- Rear wall of the guard round a stone saw's disc; it carries the rest of the guard.
- Datum: the disc's axis, in the plane of the disc, seen from the front.
- The motor's face is 33 mm behind, with four M8 threads in a 74 mm square. Its 45 mm shaft turns in the middle.
- The disc's clamping flange ends 22 mm behind the datum, where it is 70 mm across; its back slopes from there to 16 mm behind the datum at 160 mm across.
- The motor's screws are M8 button heads with lock washers, 5.2 mm high together.
- Largest disc: 500 mm. Nothing may hang lower than 92 mm under the axis, so that the disc can cut deep.
- Four M6 pillars hold the front cover, at (-262, -25), (-118, 238), (118, 238) and (262, -65) mm.
- A 4.8 mm sheet wall is welded along the outline, inside it.
- An M6 earth screw is needed.
- Constant spray with grit; 40 a year.

Motor and flange leave 11 mm between them. A 6.35 mm plate keeps 4.6 mm clear of the turning flange and still holds M6 threads for the pillars and the earth screw. The spray would soon strip paint here, so it is 304 stainless, cut by laser.

The outline is 550 mm wide and rises 275 mm above the axis. The upper corners are cut off, to save weight and bulk. Those slopes pass 267 mm from the axis, so a 500 mm disc clears the 4.8 mm wall by 12 mm.

The lower edge runs from 60 mm under the axis on the left to 92 mm on the right, which is the permitted limit. The shaft passes a 52 mm hole with 3.5 mm all round. Four 9 mm holes take the motor's screws. Their heads stand in the gap before the flange, and clear its sloping back by only 1.3 mm. Ordinary cap heads, 8 mm high, would strike it and must not be fitted here.

The model, in FreeCAD:

```python
"""Guard back."""

import FreeCAD as App
import Part
from FreeCAD import Vector

T6 = 6.35
CLEAR = {3: 3.4, 4: 4.5, 5: 5.5, 6: 6.6, 8: 9, 10: 11, 12: 13.5, 14: 15.5, 16: 17.5}
SIDES = (-1, 1)
PY = Vector(0, 1, 0)
CHEEK_R = 92
MOTOR_Y = (33, 440)
MOTOR_BOLTS = 74
GUARD = [(-275, -60), (-275, 100), (-105, 275), (105, 275), (275, 100), (275, -CHEEK_R)]
GUARD_BACK = MOTOR_Y[0] - T6
KNOBS = [(-262, -25), (-118, 238), (118, 238), (262, -65)]


def grid(a, b):
    return [(i * a / 2, j * b / 2) for i in SIDES for j in SIDES]


def drill(places, d, depth):
    """Holes from the places, along +y to depth."""
    return [Part.makeCylinder(d / 2, depth, p, PY) for p in places]


GUARD_SEATS = [Vector(x, GUARD_BACK, z) for x, z in grid(MOTOR_BOLTS, MOTOR_BOLTS)]
GUARD_EARTH = Vector(-160, GUARD_BACK, 100)
PILLAR_SEATS = [Vector(x, GUARD_BACK, z) for x, z in KNOBS]

outline = [Vector(x, GUARD_BACK, z) for x, z in GUARD]
plate = Part.Face(Part.makePolygon(outline + outline[:1])).extrude(PY * T6)

holes = drill([Vector(0, GUARD_BACK, 0)], 52, T6)
holes += drill(GUARD_SEATS, CLEAR[8], T6)
holes += drill([*PILLAR_SEATS, GUARD_EARTH], 6, T6)

result = plate.cut(holes)
Part.show(result)
```
